An air swivel sits in front of a robot's turning tool disc. Its outer ring must stand still, so a link has to tie it back to the fixed housing behind the disc.

Measured from the tool axis and from the housing's front face:
- Two M8 screws in that face, 83.5 mm from the axis and 15° either side of the link's centre line.
- A raised collar, 148 mm in diameter, stands on the same face.
- The tool disc, 200 mm in diameter, turns between 42 and 71 mm ahead of the face.
- The ring offers a flat 103 mm from the axis, with an M6 thread 113 mm ahead of the face.
- Seal drag: 20 Nm, reversing.
- The parts stack up with about a millimetre of error.

One for each robot, 300 a year.

The link has to pass the spinning disc's rim at 100 mm and meet a flat at 103 mm. A straight upright with its inner face at 103 mm does both, with 3 mm of clearance.

Twenty newton metres at that radius is 194 N sideways at the M6 screw. An upright 26 mm wide and 6 mm thick takes it on edge: 194 N × 107 mm over 676 mm³ is about 31 MPa. The foot has it harder, because beside the bend the same force twists the strip: 194 N × 110 mm over 267 mm³ is about 80 MPa of reversing shear, and S235 endures about 100.

One L-shaped strip of S235 is therefore enough, laser cut and bent once with a 6 mm inner radius. Its foot widens to 60 mm to reach both M8 screws, and its inner edge stays outside the 148 mm collar.

The M6 hole is 7.5 mm, which takes 0.75 mm of error either way across the screw. Round the tool axis the ring turns to suit, but along that axis the hole falls short of the millimetre: it must grow to 8.5 mm, which takes 1.25 mm, with a washer under the screw's head. Along the screw, towards the axis, it takes none. There the upright bends: a millimetre out loads the swivel with about 170 N, less than the drag does, and adds 120 MPa of bending at the foot. Together with the twist that is about 183 MPa, under the 235 MPa at which S235 yields. But the twist reverses on top of that steady bending, and there S235, which breaks at 360 MPa, does not last: 80/100 + 120/360 is 1.13, and 1 is the limit. So the upright's inner face must move out to 104 mm, and shim washers on the M6 screw must fill the gap to the ring, up to 2 mm, before the screw is tightened. After tumbling, zinc plating protects it; hoses move nearby, so the edges must not be sharp.

CAD program (CadQuery, mm):

```python
"""Torque stay. It keeps the union's stator from turning, against 20 N m of seal friction"""

import math
import cadquery as cq

FLANGE = 200  # wrist centre to tool face


def polar(radius, angle, centre=(0, 0)):
    return centre[0] + radius * math.cos(math.radians(angle)), centre[1] + radius * math.sin(math.radians(angle))


# cycloidal reducer 60N, 121:1, 600 Nm
REDUCER_FLANGE_AT = 46  # behind the output face
REDUCER_BODY = 148
CASE_BOLTS = (167, 12)  # circle, count
OUTPUT_6 = 175
INLET_BLOCK = (27, 56)
STAY_RADIUS = 103
STAY_THICK = 6
STAY_WIDE = 26
STAY_SCREW = 42

STAY_FOOT = OUTPUT_6 - REDUCER_FLANGE_AT - FLANGE  # on the flange of the axis 6 reducer, under two of its screws
STAY_HOLES = [polar(CASE_BOLTS[0] / 2, side * 180 / CASE_BOLTS[1]) for side in (1, -1)]
STAY_HIGH = INLET_BLOCK[1] - 2 - STAY_FOOT
# x, y, corner radius
STAY_SOLE = [(REDUCER_BODY / 2 + 1, 14, 6), (69, 30, 2), (88, 30, 6), (STAY_RADIUS - STAY_THICK - 4, STAY_WIDE / 2, 3)]

knee = (STAY_RADIUS - STAY_THICK, 2 * STAY_THICK)

# Sole, with its two screw holes
side = [(x, y) for x, y, _ in STAY_SOLE] + [(knee[0], STAY_WIDE / 2)]
sole = (
    cq.Workplane("XY")
    .polyline([(x, -y) for x, y in side] + side[::-1])
    .close()
    .pushPoints(STAY_HOLES)
    .circle(9 / 2)
    .extrude(STAY_THICK)
)
for x, y, r in STAY_SOLE:
    corners = cq.selectors.NearestToPointSelector((x, y, STAY_THICK / 2)) + cq.selectors.NearestToPointSelector(
        (x, -y, STAY_THICK / 2)
    )
    sole = sole.edges(corners).fillet(r)

# Bend and upright
upright = (
    cq.Workplane("XZ")
    .moveTo(knee[0], 0)
    .threePointArc(polar(2 * STAY_THICK, -45, knee), (STAY_RADIUS + STAY_THICK, knee[1]))
    .lineTo(STAY_RADIUS + STAY_THICK, STAY_HIGH)
    .lineTo(STAY_RADIUS, STAY_HIGH)
    .lineTo(STAY_RADIUS, knee[1])
    .threePointArc(polar(STAY_THICK, -45, knee), (knee[0], STAY_THICK))
    .close()
    .extrude(STAY_WIDE / 2, both=True)
)
screw_hole = (
    cq.Workplane("YZ", origin=(STAY_RADIUS, 0, STAY_SCREW - STAY_FOOT))
    .circle(7.5 / 2)
    .extrude(STAY_THICK)
)

result = sole.union(upright).cut(screw_hole)
```
